The piston sets how hard a stepper's damper resists. It should brake with about 1,000 N when pushed in at 75 mm/s, and let oil pass freely on the way back.

- Cylinder bore: 25 mm, sealed by a 21.5 x 2 mm O-ring.
- Rod: the piston's rear face sits on a shoulder, with a 6 mm stem passing through. There is room for a piston 10 mm thick.
- Valve: a loose steel disc on the front face, 21 mm outside, 9.5 mm bore, 0.4 mm thick. It needs 0.7 mm of lift below a 12 mm washer, which a nut clamps.
- Thrust reaches 1,950 N, which means 4 MPa of oil pressure.
- Oil of 870 kg/m³; 100,000 a year.

The brake is an orifice, so I size that first. At 75 mm/s a 25 mm bore moves 36.8 cm³/s. Through 0.72 mm² that runs at 51 m/s and, with a discharge coefficient of 0.75, makes 2.0 MPa, or 990 N.

The orifice is a notch 1.2 mm wide and 0.6 mm deep across the valve's seat. It stays open when pressure shuts the disc. When the rod comes out the disc lifts, and oil passes six 2.5 mm holes, joined by a ring channel under the disc. A 9.2 mm hub centres the disc, and at 1.1 mm high it holds the washer off to give the 0.7 mm lift.

Holes, channel, hub and notch all face one way, so the piece is pressed and sintered steel. Only the O-ring groove is turned afterwards; at 21.7 mm across it squeezes the ring by about 17%. The outside is 24.7 mm, clear of the bore.

The part in CadQuery (millimetres):

```python
"""Piston."""

import cadquery as cq

PLAY = 0.3
BORE = 25
STEM_D = 6
PISTON_H, GROOVE_D, GROOVE_W = 10, 21.7, 2.6
VALVE_HOLES, VALVE_HOLE_D, VALVE_HOLE_R, CHANNEL_W, CHANNEL_H = 6, 2.5, 7.8, 3, 0.6  # the check valve's holes and ring channel
DISC_T = 0.4
DISC_LIFT = 0.7
DISC_HUB_D = 9.2
NOTCH_W = 1.2
DISC_ROOM = DISC_T + DISC_LIFT


def ring(outer_r, inner_r, height, z=0):
    return cq.Workplane("XY", origin=(0, 0, z)).circle(outer_r).circle(inner_r).extrude(height)


def valve_seat(d, height, hub):
    """Its face at z = 0 has a hub for the disc, and a channel that joins the holes; the body hangs below."""
    body = cq.Workplane("XY").circle(d / 2).extrude(-height)
    holes = (
        cq.Workplane("XY")
        .polarArray(VALVE_HOLE_R, 0, 360, VALVE_HOLES)
        .circle(VALVE_HOLE_D / 2)
        .extrude(-height)
    )
    channel = ring(VALVE_HOLE_R + CHANNEL_W / 2, VALVE_HOLE_R - CHANNEL_W / 2, -CHANNEL_H)
    hub_boss = cq.Workplane("XY").circle(DISC_HUB_D / 2).extrude(hub)
    return body.cut(holes).cut(channel).union(hub_boss)


def piston_blank():
    """The notch across the valve's seat is the orifice that brakes the falling pedal; it also lets trapped air out."""
    notch = cq.Workplane("XY", origin=(0, VALVE_HOLE_R, -CHANNEL_H)).box(
        NOTCH_W, BORE / 2, CHANNEL_H, centered=(True, False, False)
    )
    return (
        valve_seat(BORE - PLAY, PISTON_H, DISC_ROOM)
        .faces(">Z")
        .workplane(origin=(0, 0, 0))
        .hole(STEM_D + 0.1)
        .cut(notch)
    )


blank = piston_blank()
z = -PISTON_H / 2

result = blank.cut(ring(BORE / 2, GROOVE_D / 2, GROOVE_W, z - GROOVE_W / 2))
```
